- Two of these hang a 185 kg switch under a 65 mm square cross-arm.
- Datum: the centre of the bracket's underside, on the hanger. The hanger's two steel angles begin 55 mm to each side.
- The arm's underside rests 48 mm above the datum.
- Two eye bolts turn on 10 mm pins, 52 mm to each side and 32 mm up. Eyes: 25 mm across, 14 mm thick. Both bolts stand upright beside the arm. For shipping, one swings outward to 28° below level and the other inward to 36° or 49° above it.
- Load: 900 N of weight each. A hook-stick pull of 520 N, 315 mm off centre, adds 810 N to the front bracket and tips the switch about the arm's far edge. One pin, 84.5 mm from that edge, may see (1,710 × 32.5 + 520 × 315) / 84.5 ≈ 2.6 kN upward.
- Open weather; 4,000 a year.

Each pin needs support on both sides of its eye, and the bolts must be free to swing. A channel gives both: two ears joined by a base, open at the top and ends. It is laser-cut from 4 mm S235, bent up, pierced, welded to the hanger and galvanised.

- **Width:** 26 mm outside leaves 18 mm between the ears, so a 14 mm eye has 2 mm on each side.
- **Ears:** they are 48 mm high, and their flat tops carry the arm. The corners are rounded at 16 mm about the pins, which leaves 10 mm of metal round each hole. The worst pull shears that metal at 2,600 / (4 × 10 × 4) ≈ 16 MPa.
- **Holes, 12 mm:** zinc narrows them, and the 10 mm pins must still turn.
- **Base, 136 mm long:** it laps each angle by 13 mm for the weld. The pins stand only 3 mm inside the angles' edges, so the base hardly bends.

The model, in OpenSCAD:

```openscad
// Clamp bracket.

$fn = 96;

CLAMP_PIN_X = 52;
CLAMP_PIN_H = 32;
CLAMP_R = 16;
CLAMP_W = 26;
CLAMP_T = 4;
HOOK_HOLE = 12;

SIDES = [-1, 1];
eps = 0.01;

x = CLAMP_PIN_X + CLAMP_R;
top = CLAMP_PIN_H + CLAMP_R;

// A rectangle standing on y = 0, its two lower corners rounded.
module trough(w, h, r) {
    hull() {
        for (s = SIDES)
            translate([s * (w / 2 - r), r]) circle(r);
        translate([-w / 2, r]) square([w, h - r]);
    }
}

// The edge of a sheet CLAMP_T thick, bent at inside radius CLAMP_T.
module strip() {
    difference() {
        trough(CLAMP_W, top, 2 * CLAMP_T);
        translate([0, CLAMP_T])
            trough(CLAMP_W - 2 * CLAMP_T, top - CLAMP_T + eps, CLAMP_T);
    }
}

// The bracket from the side, rounded about the pins.
module outline() {
    difference() {
        hull() {
            translate([-x, 0]) square([2 * x, CLAMP_PIN_H]);
            for (s = SIDES)
                translate([s * CLAMP_PIN_X, CLAMP_PIN_H]) circle(CLAMP_R);
        }
        for (s = SIDES)
            translate([s * CLAMP_PIN_X, CLAMP_PIN_H]) circle(d = HOOK_HOLE);
    }
}

intersection() {
    rotate([90, 0, 90])
        linear_extrude(2 * x, center = true) strip();
    rotate([90, 0, 0])
        linear_extrude(2 * CLAMP_W, center = true) outline();
}
```
